Three status lamps on a circuit board must be readable from outside a closed metal lid.

- Lamps: in a row, 4.5 apart, on the board's top face, which is the datum for heights.
- Lid: inner face at 6.8, outer face at 9.3. Its opening is centred over the middle lamp, 14.5 x 4.5 at the inner face, and narrows outward by 3° a side.
- The lid's inner face is free for 17 to each end of the row's middle and 6 to front and back.
- The outside should be flush, so that nothing catches when machines are wiped down.
- The opening must stay tight to IP54. The air inside reaches about 95 °C.
- Each lamp must be told from its neighbour.
- 6,000 a year.

Clear polycarbonate carries the light and stands 95 °C, where acrylic would soften. One moulding serves all three lamps.

The window is 14 x 4 and tapers by 3° like its opening, so it drops in from below with 0.25 of play and ends flush with the lid. Under it a brim 1.5 thick reaches 2 further on every side. That leaves a band about 1.75 wide against the lid for glue, which both holds and seals the piece.

Three pins, 2.4 across and 3.5 long, hang from the brim and end 1.8 above the board. Each collects mainly its own lamp's light; some will mix in the shared window, which is to be judged by eye. The pins taper by 2° to leave the mould, which parts at the top of the brim and is gated at the brim's end.

The part in FreeCAD (millimetres):

```python
"""Light guide. Its top lies flush in the lid; a pin reaches down to each of the three lamps.

The board's top face is at z = 55.7 here; the row of lamps runs along x, with the middle one at x = 0, y = 41.
"""

import math
import FreeCAD as App
import Part
from FreeCAD import Vector

LID_TOP = 65
LID_T = 2.5
LAMP_Y, LAMP_PITCH, GUIDE, GUIDE_BRIM, GUIDE_BRIM_T, GUIDE_PIN, GUIDE_PIN_L = 41, 4.5, (14, 4), 2, 1.5, 2.4, 3.5


def tan(degrees):
    return math.tan(math.radians(degrees))


def oblong(half, y0, y1, radius, z):
    """A rounded rectangle at height z, counter-clockwise."""
    x, low, high = half - radius, y0 + radius, y1 - radius
    centres = [(x, high), (-x, high), (-x, low), (x, low)]
    arcs = [Part.makeCircle(radius, Vector(cx, cy, z), Vector(0, 0, 1), 90 * i, 90 * (i + 1))
            for i, (cx, cy) in enumerate(centres)]
    edges = []
    for arc, following in zip(arcs, arcs[1:] + arcs[:1]):
        edges += [arc, Part.makeLine(arc.Vertexes[-1].Point, following.Vertexes[0].Point)]
    return Part.Wire(edges)


def guide_outline(z, more=0):
    return oblong(GUIDE[0] / 2 + more, LAMP_Y - GUIDE[1] / 2 - more, LAMP_Y + GUIDE[1] / 2 + more, GUIDE[1] / 2 + more - 0.5, z)


ceiling = LID_TOP - LID_T
brim_bottom = ceiling - GUIDE_BRIM_T

guide = Part.makeLoft([guide_outline(ceiling), guide_outline(LID_TOP, -LID_T * tan(3))], True, True)
brim = Part.makeLoft([guide_outline(brim_bottom, GUIDE_BRIM - GUIDE_BRIM_T * tan(2)),
                      guide_outline(ceiling, GUIDE_BRIM)], True, True)
pins = [Part.makeCone(GUIDE_PIN / 2 - GUIDE_PIN_L * tan(2), GUIDE_PIN / 2, GUIDE_PIN_L,
                      Vector(k * LAMP_PITCH, LAMP_Y, brim_bottom - GUIDE_PIN_L))
        for k in (-1, 0, 1)]

result = guide.multiFuse([brim] + pins).removeSplitter()
Part.show(result)
```
